- Holds the charge in a vacuum evaporation source and lifts out upwards with tweezers for refilling.
- Datum: the flat top of the lid on which it rests, on the vertical axis.
- Lid: 2 mm thick, with a 14.5 mm hole bevelled to 15.3 mm at the top. The lid is free out to 31 mm diameter. The crucible must centre itself here.
- Heating coil: 15.5 mm bore, from 5 to 23.3 mm below the datum. Keep 1 mm off it all round.
- Housing floor: 23.9 mm below the datum.
- Shutter: 4 mm above the datum.
- Charge: 1.4 cm³, up to 27 g, filling 75% at most.
- Melt at 1,500 °C; about 1,080 °C at the lid; 1e-5 mbar.
- 1,000 a year.

The cup must hold at least 1.4 / 0.75 = 1.87 cm³ inside a 15.5 mm coil. A 13 mm body keeps 1.25 mm off the coil when it hangs on the axis, which leaves room for its play in the lid. With a 1.25 mm wall the bore is 10.5 mm, and 22.5 mm of depth gives 1.93 cm³, so the charge fills 72%. The foot hangs 22 mm below the lid's top face, 1.9 mm above the housing floor.

Alumina stands the heat. The cup is pressed isostatically, turned before firing and fired, which asks for an even wall and rounded corners inside and out.

It hangs by a 19.5 mm flange, 2 mm thick, which tweezers can grip. The body passes the lid with 0.75 mm a side. Over the last 2 mm it tapers out to 14.5 mm. The hole's bevel is 0.4 mm deep, and at its foot the taper measures 14.2 mm, so the cup centres itself to 0.15 mm a side. Pushed over that far, the body keeps 1.25 − 0.15 = 1.1 mm off the coil, or 1.03 mm if it is fired 1% too large. A 13.5 mm body with a taper to 14.3 mm would have 0.18 mm of play a side and come within 0.82 mm of the coil, 0.18 mm short of the 1 mm asked. At 1,080 °C the neck grows about 14.5 × 8e-6 × 1,060 = 0.12 mm, less than its 0.3 mm of play. Lip, seat and taper are ground, because firing shrinkage scatters.

CAD program (OpenSCAD, mm):

```openscad
// Crucible. Cup of 1.9 cm3 that hangs by its flange, whose seat is z = 0. The taper under it centres the cup
// as it lands. "stock" is what the fired cup has left for grinding; at 0 the cup is drawn finished.

$fn = 96;

FLANGE_D = 19.5;
FLANGE_T = 2;
CUP_BORE = 10.5;
FLANGE_EDGE = 0.2;
CUP_D = 13;
CUP_H = 24;
CUP_FLOOR = 1.5;
CUP_FOOT_R = 2.5;
CUP_FLOOR_R = 1.5;
CUP_NECK_R = 0.4;
TAPER_D = 14.5;
TAPER_H = 2;
stock = 0;

// Half section of a round body, with its lower edge rounded
module round_foot(d, h, r) {
    hull() {
        square([d / 2 - r, h]);
        translate([d / 2 - r, r]) circle(r);
        translate([0, r]) square([d / 2, h - r]);
    }
}

// Half section of the flange and the taper, with the neck fillet between them
module flange() {
    edge = FLANGE_EDGE + stock;
    seat_r = TAPER_D / 2 + stock;
    top = FLANGE_T + stock;
    slope = atan((seat_r - CUP_D / 2) / TAPER_H);
    neck_x = seat_r + CUP_NECK_R * (1 - sin(slope)) / cos(slope);
    steps = 24;

    polygon(concat(
        [[0, -TAPER_H - stock], [CUP_D / 2, -TAPER_H - stock]],
        [for (i = [0 : steps])
            let (a = 180 - slope - i * (90 - slope) / steps)
            [neck_x + CUP_NECK_R * cos(a), -stock - CUP_NECK_R + CUP_NECK_R * sin(a)]],
        [[FLANGE_D / 2 - edge, -stock],
         [FLANGE_D / 2, -stock + edge],
         [FLANGE_D / 2, top - edge],
         [FLANGE_D / 2 - edge, top],
         [0, top]]
    ));
}

module crucible() {
    rotate_extrude()
        difference() {
            union() {
                flange();
                translate([0, FLANGE_T - CUP_H])
                    round_foot(CUP_D, CUP_H - FLANGE_T, CUP_FOOT_R);
            }
            translate([0, FLANGE_T - CUP_H + CUP_FLOOR])
                round_foot(CUP_BORE, CUP_H, CUP_FLOOR_R);
        }
}

crucible();
```
